At the front of a drone's spray pipe, this fitting takes the nozzle holder.

- Rear: butt-welded to a stainless 316 pipe, 13.5 mm outside, 8.9 mm bore, with a 1.5 mm bevel.
- A shrink sleeve, 16.5 mm outside, is to cover the weld and end against this fitting.
- A 22.2 mm hexagon, welded to the pipe's rear end, holds pipe and fitting while the holder is tightened.
- Front: the holder's male G1/4 stud, 11 mm long. It seals on a copper ring, 18 mm outside, 13.3 inside, 1.5 thick.
- The front sealing face lies 48.5 mm ahead of the pipe's end.
- Rated for 310 bar; 40 L/min when washing.
- Detergent and rain.
- Yearly need: 250.

It is welded to 316 pipe and sees the same detergent, so it is 316 too, turned from bar.

The rear 8 mm is a neck of the pipe's own size, 13.5 mm with an 8.9 mm bore and a matching bevel. Equal walls weld evenly, and the weld lies back from the body, where the sleeve can cover it. The body is 18.5 mm across, so its shoulder stands 1 mm above the sleeve's end.

That diameter also gives the copper ring a flat 17.7 mm across inside its chamfer, nearly the ring's full width. Under the G1/4 thread 2.7 mm of wall is left; at 310 bar its hoop stress is about 95 MPa.

The thread is 13 mm deep for the 11 mm stud. Behind it the 11.8 mm tapping drill runs on to 35.5 mm from the front, then the drill's cone leads into the pipe's bore.

The model, in build123d:

```python
"""Ferrule. z points forward from the shoulder where the sleeve ends; the pipe's end is at z = -8, the front sealing face at z = 40.5."""

import math
from build123d import *

BOTTOM = (Align.CENTER, Align.CENTER, Align.MIN)
UP = (0, 0, 1)
DOWN = (0, 0, -1)
G14, G38, G_PITCH, SMA = 13.157, 16.662, 1.337, 6.35  # ISO 228 pipe threads G1/4 and G3/8, 19 threads an inch; SMA is 1/4-36
PITCH = {3: 0.5, 4: 0.7, 5: 0.8, 6: 1, 8: 1.25, G14: G_PITCH, G38: G_PITCH, SMA: 0.706}
TAP_DRILL = {3: 2.5, 4: 3.3, 5: 4.2, 8: 6.8, G14: 11.8}
LANCE_D = 13.5
LANCE_BORE = 8.9
WELD_BEVEL = 1.5
FERRULE_NECK = 8
FERRULE_D = 18.5
FERRULE_L = 40.5


def outline(points, plane=Plane.XY):
    """A sketch through corners (u, v) or (u, v, radius)."""
    if sum(a[0] * b[1] - b[0] * a[1] for a, b in zip(points, [*points[1:], points[0]])) < 0:
        points = points[::-1]
    with BuildSketch(plane) as sketch:
        with BuildLine():
            Polyline([p[:2] for p in points], close=True)
        make_face()
        for u, v, radius in (p for p in points if len(p) == 3):
            fillet(sketch.vertices().sort_by_distance((u, v, 0))[0], radius)
    return sketch.sketch


def spin(section):
    """Revolves corners (r, z) about z."""
    revolve(outline(section, Plane.XZ), Axis.Z)


def hole(at, along, d, depth):
    return {"at": tuple(at), "along": tuple(along), "d": d, "depth": depth}


def blind(at, along, d, depth, angle=140):
    """A hole that ends in the drill's point."""
    return {**hole(at, along, d, depth), "point": d / 2 * math.tan(math.radians(90 - angle / 2))}


def tapped(at, along, size, depth, through=False):
    return {**hole(at, along, TAP_DRILL[size], depth + (0 if through else 3 * PITCH[size])), "tap": size, "tap_depth": depth, "through": through}


def drill(holes):
    """Cuts plain and tapped holes; threads are drawn at their major diameter."""
    for h in holes:
        with Locations(Plane(h["at"], z_dir=h["along"])):
            Cylinder(h["d"] / 2, h["depth"], align=BOTTOM, mode=Mode.SUBTRACT)
            if "point" in h:
                with Locations((0, 0, h["depth"])):
                    Cone(h["d"] / 2, 0, h["point"], align=BOTTOM, mode=Mode.SUBTRACT)
            if "tap" in h:
                Cylinder(h["tap"] / 2, h["tap_depth"], align=BOTTOM, mode=Mode.SUBTRACT)


def solid_of(profile):
    return [(0, profile[0][1]), *profile, (0, profile[-1][1])]


def post_profile(d, length):
    return [(d / 2 - 0.4, 0), (d / 2, 0.4), (d / 2, length - 0.4), (d / 2 - 0.4, length)]


FERRULE_PROFILE = [(LANCE_D / 2 - WELD_BEVEL, -FERRULE_NECK), (LANCE_D / 2, WELD_BEVEL - FERRULE_NECK), (LANCE_D / 2, 0), *post_profile(FERRULE_D, FERRULE_L)]
FERRULE_THREAD = {**tapped((0, 0, FERRULE_L), DOWN, G14, 13), **blind((0, 0, FERRULE_L), DOWN, TAP_DRILL[G14], FERRULE_L - 5)}

with BuildPart() as ferrule:
    spin(solid_of(FERRULE_PROFILE))
    drill([FERRULE_THREAD, hole((0, 0, -FERRULE_NECK), UP, LANCE_BORE, FERRULE_L)])

result = ferrule.part
```
